The pilot of a small drone steers by a 9 g camera in its nose and sets the tilt by hand. This part carries the camera. Datum: the camera's pivot, x forward, z up, mm.

- The camera is 19 wide and 19 high, its back 6 behind the pivot, with a threaded M2 hole in each side. Its lead leaves from the middle of the back.
- Each pivot screw has a wave spring, 5 across, under its head.
- Tilt must stop at 10 and at 30 degrees up.
- It fixes to a cross beam with its top at z 3 and front face at x -12, by M2 screws at (-19, ±7). The camera's lead goes through a slot in the beam, 10 wide and 5 high, with its middle at y 0, z -4.
- The deck lies at z -8. In front of the beam it has a recess for the camera, 20.4 wide, with its floor at z -11.5.
- Room: 26 wide, and nothing above z 8.
- 300 a year, with no moulds.

The load is a few grams, so what matters is holding an angle and stopping at two others. The mount is one PA12 print, built with its flat top down.

Two cheeks, 3 mm thick and 19 mm apart, grip the camera's sides, and friction holds the tilt. Nylon creeps under a plain screw head, so each cheek has a pocket, 5.6 mm across and 1.5 mm deep, for the wave spring that keeps the grip.

Two bars behind the camera set the range. Their faces are cut to the line of its back: the upper one meets it at 30 degrees and the lower at 10. The gap between them lets the lead out.

A flange 2 mm thick and 12 mm long lies on the beam and takes the two screws from above. Overall width is 25 mm, and the cheeks end 0.3 mm above the deck.

The part in CadQuery (millimetres):

```python
"""Camera mount. Its origin is the camera's pivot."""

import math
import cadquery as cq

DECK_TOP = 33
SIDES = (-1, 1)
GAP = 0.3  # between printed pieces
CLEAR_M2 = 2.4
BAY_X = 51
SPAR_X = 63
SPAR_TOP = 44
CAMERA_X = 75
CAMERA_Z = 41
TILT_LOW = 10
TILT_HIGH = 30
CAMERA_W = 19
CAMERA_BACK = 6
CHEEK_T, CHEEK_R, CHEEK_SINK, FLANGE_T, MOUNT_SCREWS = 3, 4.5, 1.5, 2, [(56, -7), (56, 7)]
WAVE_D = 5


def sin(degrees):
    return math.sin(math.radians(degrees))


def cos(degrees):
    return math.cos(math.radians(degrees))


back, top, low = SPAR_X + GAP - CAMERA_X, SPAR_TOP + FLANGE_T - CAMERA_Z, DECK_TOP + GAP - CAMERA_Z


def behind(tilt, z):
    """Where the camera's back is at that height and tilt."""
    return (-(CAMERA_BACK + z * sin(tilt)) / cos(tilt), z)


mount = (
    cq.Workplane("XZ")
    .polyline([(back, low), (-CHEEK_R / 2, low), (CHEEK_R * cos(35), -CHEEK_R * sin(35)), (0, CHEEK_R), (back / 2, top), (back, top)])
    .close()
    .extrude(CAMERA_W / 2 + CHEEK_T, both=True)
    .union(cq.Workplane("XZ").circle(CHEEK_R).extrude(CAMERA_W / 2 + CHEEK_T, both=True))
    .cut(cq.Workplane("XY").box(4 * CAMERA_W, CAMERA_W, 4 * CAMERA_W))
)

# the two bars that stop the tilt
for bar in (
    [(back, top - 2 * FLANGE_T), behind(TILT_HIGH, top - 2 * FLANGE_T), behind(TILT_HIGH, top), (back, top)],
    [(back, low), behind(TILT_LOW, low), behind(TILT_LOW, low + FLANGE_T), (back, low + FLANGE_T)],
):
    mount = mount.union(cq.Workplane("XZ").polyline(bar).close().extrude(CAMERA_W / 2, both=True))

flange = (
    cq.Workplane("XY")
    .box(SPAR_X - BAY_X, CAMERA_W + 2 * CHEEK_T, FLANGE_T, centered=(False, True, False))
    .translate((back - (SPAR_X - BAY_X), 0, top - FLANGE_T))
)
mount = mount.union(flange).edges("|Z").edges("<X").fillet(CHEEK_T)

mount = (
    mount.copyWorkplane(cq.Workplane("XY", origin=(-CAMERA_X, 0, top)))
    .pushPoints(MOUNT_SCREWS)
    .hole(CLEAR_M2, FLANGE_T)
)
for side in SIDES:
    cheek = cq.Plane(origin=(0, side * (CAMERA_W / 2 + CHEEK_T), 0), xDir=(1, 0, 0), normal=(0, side, 0))
    mount = (
        mount.copyWorkplane(cq.Workplane(cheek))
        .pushPoints([(0, 0)])
        .cboreHole(CLEAR_M2, WAVE_D + 2 * GAP, CHEEK_SINK, CHEEK_T)
    )

result = mount
```
